A 60 mm material hose runs up to a spray robot and needs a firm hold at the elbow, clear of the moving joints. The elbow offers a flat pad, 50 by 28 mm, with two M6 threads on its long centre line, 28 mm apart. The cloth cover of the upper arm swings past 12.8 mm above the pad's face, and plate and screw heads must stay below it. The hose sits in a bought clamp whose foot takes two M5 screws, 34 mm apart, and holds the hose's axis 39 mm off the foot. That axis must pass 204 mm from the line of the pad's threads, measured along the pad's face and square to that line, and 42 mm below the level of the face. The part carries the hanging hose, and somebody may trip on it and pull with 200 N in any direction. Wet cement spray reaches it. Ten will be made each year.

A snagged hose bends this bracket far more than the hose's weight does: 200 N at 204 mm is 41 N m at the pad's screws.

One L of 6.35 mm S235 plate, 50 mm wide, takes that. Across the two screw holes 36.8 mm of width is left, and the pull alone makes about 165 MPa against a yield of 235. The hose's weight uses part of the rest. Aluminium of the same size would bend further and hold the clamp's threads less well.

The long leg measures 179 mm and lies on the pad, with 14 mm behind the screws as a heel. Plate and M6 cap heads together stand 12.35 mm high, which leaves 0.45 mm under the upper arm's cover, so no washers go under the heads. The short leg turns down 76 mm and gives the clamp a face that looks outward. The inside bend radius is 8 mm. The M5 threads are tapped straight into the plate, so no loose nuts are needed. Zinc plating alone won't keep the rust off, because fresh cement is strongly alkaline and eats thin zinc. The plated bracket also needs a coat of two-part epoxy paint made for zinc, kept off the threads, the screws' seats and the face on the pad.

CAD program (build123d, mm):

```python
"""Hose saddle.

The pad's face is at z = 101, and its threads are at x = 58 and 86, y = 110. The long leg runs toward +y, the short one down.
"""

import math
from functools import cache
from itertools import product as combinations
from build123d import *

T64 = 6.35
CLEAR = {3: 3.4, 4: 4.5, 5: 5.5, 6: 6.6, 8: 9, 10: 11, 12: 13.5, 16: 17.5}
ELBOW_RISE = 110
SADDLE_X, SADDLE_Z, SADDLE_PITCH, SADDLE_RISE, SADDLE_REACH = 72, 101, 28, 165, 70
X, Y, Z = Vector(1, 0, 0), Vector(0, 1, 0), Vector(0, 0, 1)
CUT = Mode.SUBTRACT
STANDING = (Align.CENTER, Align.CENTER, Align.MIN)


def both(value):
    return (-value, value)


def spots(*axes):
    """Every point that the given x, y and z values make."""
    return [Vector(*p) for p in combinations(*(a if isinstance(a, (tuple, list)) else (a,) for a in axes))]


def seat(point, way, across=None):
    """The place whose z axis looks that way."""
    return Location(Plane(point, across or (Y if abs(way.X) > 0.9 else X), way))


def seats(points, way, frame=Location()):
    return [frame * seat(p, way) for p in points]


def bosses(points, way, d, height, mode=Mode.ADD):
    """Cylinders that stand on the points and look that way."""
    with Locations(seats(points, way)):
        Cylinder(d / 2, height, align=STANDING, mode=mode)


def holes(points, way, d, depth):
    """Holes in a face that looks that way."""
    bosses(points, -way, d, depth, CUT)


def folded(path, t, radii):
    """The section of bent sheet: one face follows the path, the metal lies to its left; radii are inside."""
    points = [Vector(*p) for p in path]
    ways = [(b - a).normalized() for a, b in zip(points, points[1:])]
    radii = radii if isinstance(radii, tuple) else (radii,) * (len(path) - 2)
    with BuildSketch() as sketch:
        with BuildLine():
            for depth in (0, t):
                here = points[0] + Z.cross(ways[0]) * depth
                for corner, a, b, radius in zip(points[1:], ways, ways[1:], radii):
                    side = math.copysign(1, a.cross(b).Z)
                    reach = radius + t * (side > 0)
                    centre = corner - a * reach * math.tan(math.radians(a.get_angle(b)) / 2) + Z.cross(a) * side * reach
                    arc = [centre - Z.cross(w) * (side * reach - depth) for w in (a, (a + b).normalized(), b)]
                    Line(here, arc[0])
                    ThreePointArc(*arc)
                    here = arc[2]
                Line(here, points[-1] + Z.cross(ways[-1]) * depth)
            for end, way in ((points[0], ways[0]), (points[-1], ways[-1])):
                Line(end, end + Z.cross(way) * t)
        make_face()
    return sketch.sketch


SADDLE_PAD = (27, 16)


def saddle_screws(z):
    return spots([SADDLE_X + v for v in both(SADDLE_PITCH / 2)], ELBOW_RISE, z)


SADDLE_MID, SADDLE_TOP, HOSE_CLAMP_PITCH = SADDLE_Z - SADDLE_REACH + 28, ELBOW_RISE + SADDLE_RISE, 34


@cache
def make_hose_saddle():
    with BuildPart() as part:
        path = [(ELBOW_RISE - 14, SADDLE_Z), (SADDLE_TOP - T64, SADDLE_Z), (SADDLE_TOP - T64, SADDLE_Z - SADDLE_REACH)]
        extrude(Plane.YZ.offset(SADDLE_X) * folded(path, T64, 8), SADDLE_PAD[0] - 2, both=True)
        holes(saddle_screws(SADDLE_Z), -Z, CLEAR[6], T64)
        holes(spots([SADDLE_X + v for v in both(HOSE_CLAMP_PITCH / 2)], SADDLE_TOP, SADDLE_MID), Y, 5, T64)
    return part.part


result = make_hose_saddle()
```
